Two of these stand side by side at the head of a mesh cable tray, with the next length's 3.9 mm end wire between them. They are pressed down into that length and must snap in without loose parts.

Datum: y from the tray's middle, z from the next length's underside. Each is carried by nine 3.9 mm fingers of lightly drawn stainless 304 (yield 650 MPa) that run along the tray, with axes 3.6 mm inside its own:
- floor: y ±20, z 9.95
- back: y 28.05, 29.25 and 30.55 at z 17.5, 59 and 109
- front: y -29.25 and -30.55 at z 44 and 94
- top: y 0 and 20, z 118.55

The next length's 3.9 mm long wires lie outside: floor y ±20, z 1.95; back y 36.05, z 17.5, 59 and 109; front y -36.05, z 44 and 94. They push the upper walls in by up to 2.5 mm. The end wire is a U, with its axis at z 5.55 along the floor and y ±32.45 up the walls.

The pair takes 500 N of pull along the tray. Separate hooks hold it against lift. It gets wet with detergent. Make 40,000 a year.

The fingers spring, and this wire's walls bend with them, so it needs the right temper as well as the right outline. It is a G in 3.9 mm stainless 304, lightly drawn to a yield of 650 MPa like the fingers, and welded to their outside. Its floor lies at z 6.35, one wire and 0.5 mm above the mating floor wires; the 0.5 mm allows for the last sinking of the welds.

Each wall has a pip that stands 2.5 mm beyond the seat above it. Its upper 45 degree flank ends 1 mm below the axis of the mating middle wire, so the sprung wall presses it under that wire and draws the joint down. Higher up, each wall has a longer hump of 4 mm. The back one ends 1.5 mm below the mating upper wire's axis and catches under it if the joint lifts. The 45 degree flanks also ride over the long wires on the way in. The floor has a 3 mm dip between its two wires.

Everything lies in one plane, so one die coins all the offsets into straight wire. The three corners are bent afterwards to a 6 mm radius.

The part in build123d (millimetres):

```python
"""Coupler wire, drawn flat: the brief's y runs along X and its z along Y."""

from math import radians, tan
from build123d import *

WIRE = 3.9
CORNER_R, JOGGLE_R = 6, 4
DEBURR = 0.3  # chamfer on cut ends
UPSET = 0.5  # last part of the set-down, not drawn: the wires are sized to give the section after it
HEIGHT, WIDTH = 125, 75
FRONT_HEIGHT, FLANGE_WIDTH = 96, 40
OVERHANG = 2.5  # cross wires past their outermost welds
WALL_Y = (WIDTH - WIRE) / 2 + UPSET
FLOOR_Z = WIRE / 2
FLANGE_Z = HEIGHT - WIRE / 2 + 2 * UPSET
WALL_PITCH = 50
BACK_MID_Z = 59
FRONT_END_Z = FRONT_HEIGHT + UPSET
RIM_Z = FRONT_END_Z - OVERHANG
FRONT_MID_Z = RIM_Z - WALL_PITCH
FLANGE_END_Y = WIDTH / 2 - FLANGE_WIDTH
INSET = WIRE + UPSET  # brings a coupler wire just inside the next tray's long wires
SEAT_Y, SEAT_LOW_Z, SEAT_TOP_Z = WALL_Y - INSET, FLOOR_Z + INSET, FLANGE_Z - INSET
MID_SPLAY, TOP_SPLAY = 1.2, 2.5  # outward over the last bay, halfway up a wall and at the top: the walls' preload
RAMP = 45  # the flanks, which also ride over the next tray's long wires
HUMP, HUMP_FROM, HUMP_TO = 4, 7, 43  # stands out beside the end wire: the lengthwise stop
BACK_HUMP_LIFT = 5.5  # higher in the back, where it also catches under the next tray's upper wire
PIP, PIP_FROM, PIP_TO = 2.5, -13, -1  # its upper flank presses under the next tray's middle wire
DIP, DIP_LENGTH = 3, 20  # between the floor wires


def ramp(rise):
    return rise / tan(radians(RAMP))


def coupler_half(mid_z, end_z, lift=0):
    """Corners (outward, z) of a coupler wire, from the middle of the floor up one wall."""
    mid, top = SEAT_Y + MID_SPLAY, SEAT_Y + TOP_SPLAY
    floor = [(DIP_LENGTH / 2 - ramp(DIP), SEAT_LOW_Z - DIP), (DIP_LENGTH / 2, SEAT_LOW_Z), (SEAT_Y, SEAT_LOW_Z)]
    pip = bulge(SEAT_Y, mid + PIP, mid, mid_z + PIP_FROM, mid_z + PIP_TO)
    hump = bulge(mid, top + HUMP, top, mid_z + lift + HUMP_FROM, mid_z + lift + HUMP_TO)
    return [*floor, *pip, *hump, (top, end_z)]


def bulge(below, crest, above, z_from, z_to):
    """Four corners that step out from one seat to a crest, and back in to the next seat."""
    return [(below, z_from), (crest, z_from + ramp(crest - below)), (crest, z_to - ramp(crest - above)), (above, z_to)]


def coupler_path():
    """Corners (y, z) of a coupler wire, from the flange round to the rim."""
    top = SEAT_TOP_Z + TOP_SPLAY
    back = coupler_half(BACK_MID_Z, top, BACK_HUMP_LIFT)
    front = coupler_half(FRONT_MID_Z, FRONT_END_Z)
    return [(FLANGE_END_Y, top), *reversed(back), *[(-y, z) for y, z in front]]


def bend_radii(corners):
    legs = [Vector(b) - Vector(a) for a, b in zip(corners, corners[1:])]
    return [CORNER_R if round(a.get_angle(b)) == 90 and min(a.length, b.length) > 2 * CORNER_R else JOGGLE_R
            for a, b in zip(legs, legs[1:])]


corners = coupler_path()

with BuildPart() as wire:
    with BuildLine() as axis:
        FilletPolyline(*corners, radius=bend_radii(corners))
    with BuildSketch(Plane(corners[0], z_dir=Vector(corners[1]) - Vector(corners[0]))):
        Circle(WIRE / 2)
    sweep(path=axis.wire())
    chamfer(wire.faces().filter_by(GeomType.PLANE).edges(), DEBURR)

result = wire.part
```
